- The part carries the outer half of a small aircraft's right wing, between a glued seam and a glued wing tip.
- Datum: x aft, y right, z up from the ground, in mm.
- Seam at y 303: about x 418 to 602; behind that the elevon fills the wing's section, to x 671. The inner half brings a pilot, 12.5 across and 10 long, round the spar, and a 1.75 pin at x 567.5, z 58.
- Main spar: 10 mm tube at x 480, z 59, ending at y 418. It slides, and the wing shrinks along it by up to 2 in frost.
- Tip face at y 455: x 403 to about 559, 21 thick; behind that lies the end of the elevon, to x 631. The tip has two oval spigots, 9 high and 8 long: 40 wide at x 448 and 21 wide at x 519.5, both at z 59.
- Elevon nose: radius 6.3 about a line through x 650, y 151, z 57, swept 16 degrees forward.
- Lift at 4 g: 0.11 N per mm of span.
- Quantity: 100 a year.

From seam to tip face the panel lifts 0.11 x 152 = 17 N. That is little, so the skin can be thin and the spar does the bending. I print it in PA12 powder with a 0.75 mm skin and three webs along the span.

- A 12.8 mm socket takes the pilot, and behind it a cone leads the spar into its 10.3 mm bore.
- The bore ends at y 421.5, which leaves 3.5 mm beyond the spar for frost and print scatter. A 6 mm vent there lets powder out, while its rim still stops the tube.
- Slots along the sleeve and through the two rear webs save mass and free the powder.
- Two oval sockets hold the tip. Being far apart and not round, they stop it from turning.
- The rear is cut as a cove of 7.2 mm radius, which leaves 0.9 mm round the elevon's nose.

The part in FreeCAD (millimetres):

```python
"""Right outer wing panel."""

import math
import FreeCAD as App
import Part
from FreeCAD import Vector

SKIN = 0.75
FLANGE = 0.8
PLAY = 0.3
PIN_D = 1.75
PIN_LENGTH = 12
PILOT_WALL, PILOT_LAP = 1.1, 10  # a spar's sleeve runs on across a glued seam, into a socket
TAIL_X = 822
WING_Z, CAMBER, EDGE = 57, 0.12, 0.9  # EDGE: thickness of a trailing edge
JOINT_Y = 151
TIP_Y = 455
SPLIT_Y = 303  # a glued seam in each panel, for the printer's room
PANEL = [(JOINT_Y, 433, 711, 25, 1), (TIP_Y, 403, 631, 21, 1)]
RIB_RIM = 3.5
SPLIT_WINDOWS = ((433, 462), (497, 507), (530, 554), (579, 588))
TIP_WINDOWS = ((489, 496), (543, 546))
SPAR_X, SPAR_Z, SPAR_D, SPAR_BORE, SPAR_LENGTH = 480, 59, 10, 8, 840
SPAR_END = 1.5  # the bore's room beyond each end of SPAR_LENGTH
SLEEVE_SLOT_HIGH, SLEEVE_SLOT_YS = 7, (334, 367, 400)  # let the powder out of the main spar's sleeve
WEBS = ((SPAR_X, SPAR_X), (531, 506), (602, 533))  # x at the panel's root and tip
WEB_SLOT, WEB_SLOT_HIGHS, WEB_SLOT_YS = 26, (14, 11), (322, 356, 390, 424)  # lighten the two rear webs
SPLIT_PIN = Vector((WEBS[2][0] + WEBS[2][1]) / 2, SPLIT_Y, WING_Z + 1)
TIP_SPIGOTS, TIP_SPIGOT_HIGH, TIP_LAP = ((448, 40), (519.5, 21)), 9, 8  # x and length of the tip's two spigots
HINGE_X, HINGE_SWEEP = 650, 16
HINGE = App.Placement(Vector(HINGE_X, JOINT_Y, WING_Z), App.Rotation(Vector(0, 0, 1), HINGE_SWEEP))  # x aft, y along the hinge
ELEVON_NOSE = 6.3
COVE_GAP = 0.9
COVE_LIP = 4

X, Y = Vector(1, 0, 0), Vector(0, 1, 0)


def blend(rows, at):
    """The row at any place between the two given rows."""
    t = (at - rows[0][0]) / (rows[1][0] - rows[0][0])
    return [a + t * (b - a) for a, b in zip(*rows)]


def steps(first, last, count):
    return [first + (last - first) * k / count for k in range(count + 1)]


def curve(points):
    spline = Part.BSplineCurve()
    spline.interpolate(Points=points, Parameters=[float(k) for k in range(len(points))])
    return spline.toShape()


def line(start, end):
    return Part.LineSegment(start, end).toShape()


def surface(row, s, side, wall=0.0):
    """Height of a reflexed section's upper or lower side at the fraction s of its chord, or of the room inside its wall."""
    _, lead, trail, thick, droop = row

    def outside(s):
        half = 5 * thick * (0.2969 * math.sqrt(s) - 0.126 * s - 0.3516 * s ** 2 + 0.2843 * s ** 3 - 0.1036 * s ** 4) + EDGE / 2 * s
        return CAMBER * (trail - lead) * s * (1 - s) * (0.75 - s) - droop * (1 - s) ** 5 + side * half

    slope = (outside(s * 1.01) - outside(s * 0.99)) / (0.02 * s * (trail - lead)) if wall else 0
    return outside(s) - side * wall * math.hypot(1, slope)


def foil(row, nose=0.0, wall=0.0):
    """A wing section across y. With a wall, the room inside it, which begins nose behind the leading edge."""
    y, lead, trail = row[:3]
    last = max(s for s in steps(0.5, 1, 500) if surface(row, s, 1, wall) - surface(row, s, -1, wall) > 0.8) if nose else 1
    places = [u * u for u in steps(math.sqrt(nose / (trail - lead)), math.sqrt(last), 9)]
    upper, lower = ([Vector(lead + s * (trail - lead), y, WING_Z + surface(row, s, side, wall)) for s in places] for side in (1, -1))
    edges = [curve(upper), line(upper[-1], lower[-1]), curve(lower[::-1])]
    if nose:
        edges.append(line(lower[0], upper[0]))
    return Part.Wire(edges)


def wing(rows, nose=0.0, wall=0.0):
    return Part.makeLoft([foil(row, nose, wall) for row in rows], True, True)


def block(x0, x1, y0=-600, y1=600, z0=-50, z1=300):
    return Part.makeBox(x1 - x0, y1 - y0, z1 - z0, Vector(x0, y0, z0))


def bar(start, way, d, length):
    return Part.makeCylinder(d / 2, length, start, way)


def web(start, end, way):
    """A thin wall on the line from start to end, drawn out along way."""
    side = (end - start).cross(way).normalize() * (SKIN / 2)
    points = [start - side, end - side, end + side, start + side]
    return Part.Face(Part.makePolygon(points + points[:1])).extrude(way)


def pilot_d(d):
    return d + PLAY + 2 * PILOT_WALL


def socket(x, z, d, first, last, wall=0.0):
    """Takes a spigot of d; with a wall, its boss."""
    return bar(Vector(x, first, z), Y, d + PLAY + 2 * wall, last - first)


def oval(a, front, b, rear, way):
    """Two round ends, of the radii front about a and rear about b, and their tangents, drawn out along way."""
    along = (b - a).normalize()
    angle = math.degrees(math.acos((front - rear) / (b - a).Length))
    up, down = (App.Rotation(way, side * angle).multVec(along) for side in (-1, 1))
    outline = Part.Wire([Part.Arc(a + down * front, a - along * front, a + up * front).toShape(), line(a + up * front, b + up * rear),
                         Part.Arc(b + up * rear, b + along * rear, b + down * rear).toShape(), line(b + down * rear, a + down * front)])
    return Part.Face(outline).extrude(way)


def slot(centre, along, length, high, way):
    reach = along * ((length - high) / 2)
    return oval(centre - reach, high / 2, centre + reach, high / 2, way)


def rib_windows(rows, spans, rim, y):
    """Windows through the rib at y. Each has two round ends, and keeps rim from the skin's face."""
    row = blend(rows, y)
    tools = []
    for span in spans:
        ends = []
        for x in span:
            top, bottom = (WING_Z + surface(row, (x - row[1]) / (row[2] - row[1]), side, rim) for side in (1, -1))
            ends += [Vector(x, y - 1.5, (top + bottom) / 2), (top - bottom) / 2]
        tools.append(oval(*ends, Vector(0, 3, 0)))
    return tools


def cove(grow=0.0):
    nose = bar(Vector(0, -40, 0), Y, 2 * (ELEVON_NOSE + COVE_GAP + grow), 400)
    rear = Part.makeBox(100, 400, 40, Vector(-COVE_LIP - grow, -40, -20))
    return nose.fuse(rear).removeSplitter().transformed(HINGE.toMatrix())


def slotted_web(ends, high):
    root, tip = (Vector(x, y, 30) for x, y in zip(ends, (JOINT_Y, TIP_Y + 1)))
    slots = [slot(Vector(0, y, WING_Z + high / 7), Y, WEB_SLOT, high, X * TAIL_X) for y in WEB_SLOT_YS]
    return web(root, tip, Vector(0, 0, 60)).cut(slots)


def tip_spigots(grow, first, last):
    """Two ovals across the tip joint, from first to last along y."""
    return [slot(Vector(x, first, WING_Z + 2), X, length + 2 * grow, TIP_SPIGOT_HIGH + 2 * grow, Y * (last - first))
            for x, length in TIP_SPIGOTS]


def panel_shell():
    """Skin, ribs, webs, spar sleeve and hinge cove of the panel outside its seam."""
    room = wing(PANEL, nose=1.5, wall=SKIN)
    room = room.cut([block(0, TAIL_X, 0, SPLIT_Y + FLANGE), block(0, TAIL_X, TIP_Y - FLANGE), cove(SKIN)])
    room = room.cut([web(Vector(SPAR_X, JOINT_Y, 30), Vector(SPAR_X, TIP_Y + 1, 30), Vector(0, 0, 60)),
                     *map(slotted_web, WEBS[1:], WEB_SLOT_HIGHS)])
    sleeve_end = SPAR_LENGTH / 2 + SPAR_END + 0.9
    room = room.cut([bar(Vector(SPAR_X, JOINT_Y, SPAR_Z), Y, SPAR_D + PLAY + 2 * SKIN, sleeve_end - JOINT_Y),
                     bar(SPLIT_PIN - Y * 7.6, Y, 4.8, 15.2)])
    room = room.cut(socket(SPAR_X, SPAR_Z, pilot_d(SPAR_D), SPLIT_Y, SPLIT_Y + PILOT_LAP + 2, FLANGE))
    room = room.cut(tip_spigots(PLAY / 2 + SKIN, TIP_Y - TIP_LAP, TIP_Y))

    panel = wing(PANEL).cut(block(0, TAIL_X, 0, SPLIT_Y))
    panel = panel.cut(cove())
    panel = panel.cut(room)
    panel = panel.cut([*rib_windows(PANEL, SPLIT_WINDOWS, RIB_RIM + 1, SPLIT_Y), *rib_windows(PANEL, TIP_WINDOWS, RIB_RIM + 1, TIP_Y)])
    panel = panel.cut([slot(Vector(SPAR_X - SPAR_D, y, SPAR_Z), Y, WEB_SLOT, SLEEVE_SLOT_HIGH, X * (2 * SPAR_D)) for y in SLEEVE_SLOT_YS])
    return panel.cut(bar(SPLIT_PIN - Y * (PIN_LENGTH / 2 + 0.4), Y, PIN_D + PLAY, PIN_LENGTH + 0.8))


def make_right_outer_wing_panel():
    floor_y = SPLIT_Y + PILOT_LAP + PLAY
    panel = panel_shell()
    panel = panel.cut(tip_spigots(PLAY / 2, TIP_Y - TIP_LAP - 1, TIP_Y + 1))
    # the spar's bore, and a vent that lets the powder out at its end; the rim that is left stops the spar
    panel = panel.cut(bar(Vector(SPAR_X, 0, SPAR_Z), Y, SPAR_D + PLAY, SPAR_LENGTH / 2 + SPAR_END))
    panel = panel.cut(bar(Vector(SPAR_X, SPAR_LENGTH / 2, SPAR_Z), Y, SPAR_BORE - 2, SPAR_END + 5))
    # the socket at the seam, and the lead-in of the spar's bore
    panel = panel.cut(socket(SPAR_X, SPAR_Z, pilot_d(SPAR_D), SPLIT_Y - 1, floor_y))
    size = 0.7
    panel = panel.cut(Part.makeCone((SPAR_D + PLAY) / 2 + size, SPAR_D / 2, 1.4 * size + PLAY, Vector(SPAR_X, floor_y, SPAR_Z), Y))
    return panel.removeSplitter()


result = make_right_outer_wing_panel()
Part.show(result)
```
